Plate for the lower corners of a ring frame. The datum is the lower roller's axis; "outward" runs along the diagonal to the frame's corner, 428.5 mm away.
- It stiffens the joint of sill and post (channels 75 deep), lying flat on both. Keep the outermost 15 mm of each free for a foot and its rib.
- A saddle 80 × 104 is welded on at the datum and holds the roller's 60 mm axle. It passes on 11 kN outward, half the roller's 22 kN.
- Toward the ring, a toothed rim must pass during assembly; its edge comes to 52 mm from the datum.
- The roller (160 across) and a chain sprocket (164) must go in and out through the plate.
- At one corner a round housing, 160 across, stays in that passage. Its centre moves from 175 to 203 outward as the chain is tightened.
- Two of the plates carry an idler's foot, 60 across, 112 outward and 133 aside.
- Three of a machine's five plates carry two tabs for a cover's screws, welded on behind. They stand in the passage 190 outward, and reach in to 83 on either side of the diagonal.
- 300 a year.

A flat triangle of 8 mm S235, laser-cut, laps both channels and ties the corner. Its two short edges stop 15 mm inside the frame's outline, which leaves the foot and rib their place. The long edge lies 35 mm from the roller's axis, so the toothed rim passes with 17 mm to spare.

The saddle carries the axle, so the plate only clears it, with a notch 62 wide. A closed hole would leave 35 − 31 = 4 mm of metal toward the ring; the notch is therefore open on that side.

The 200 mm opening is centred 190 outward. The housing sweeps from 95 to 283, and the opening from 90 to 290, so 5 and 7 mm remain. The channels' flanges stand 6 mm into the opening, and leave the housing 4 mm at its outermost place. Roller and sprocket pass the flanges with 14 and 12 mm, but a cover's tabs with only 3 and 1 mm a side.

Between notch and opening 59 mm of plate is left, and the saddle pushes this bridge outward. Even as a beam 200 mm long, merely propped at its ends, it would see 11,000 × 200 / 4 / (8 × 59² / 6) = 119 MPa, half the yield stress of S235. Between the opening and each short edge it is 54 mm at the narrowest: even if all 11 kN went through these two strips, the average would be 11,000 / (2 × 54 × 8) = 13 MPa.

The model, in build123d:

```python
"""Drive corner plate."""

from math import sqrt
from build123d import *

FRAME = 1900
HALF = FRAME / 2
PLATE_T = 8
PLATE_EDGE_R = 880
AXLE_NOTCH_W = 62
OPENING_D, OPENING_R = 200, 1105
FOOT_T = 15
TYRE_R = 850
TREAD_D = 130
LOWER_R = TYRE_R + TREAD_D / 2


def axle_notch(width):
    """Round at the axle, open toward the ring."""
    with BuildSketch() as notch:
        Circle(width / 2)
        Rectangle(width, width, align=(Align.MAX, Align.CENTER))
    return notch.sketch


def make_lower_corner_plate():
    """The origin is the roller's axis; X points into the corner, where it leaves room for foot and outer rib."""
    apex = (HALF - FOOT_T) * sqrt(2)
    with BuildPart() as plate:
        with BuildSketch():
            Polygon((PLATE_EDGE_R - LOWER_R, PLATE_EDGE_R - apex), (apex - LOWER_R, 0), (PLATE_EDGE_R - LOWER_R, apex - PLATE_EDGE_R), align=None)
            add(axle_notch(AXLE_NOTCH_W), mode=Mode.SUBTRACT)
        extrude(amount=PLATE_T)
    return plate.part


with BuildPart() as plate:
    add(make_lower_corner_plate())
    with Locations((OPENING_R - LOWER_R, 0)):
        Hole(OPENING_D / 2)

result = plate.part
```
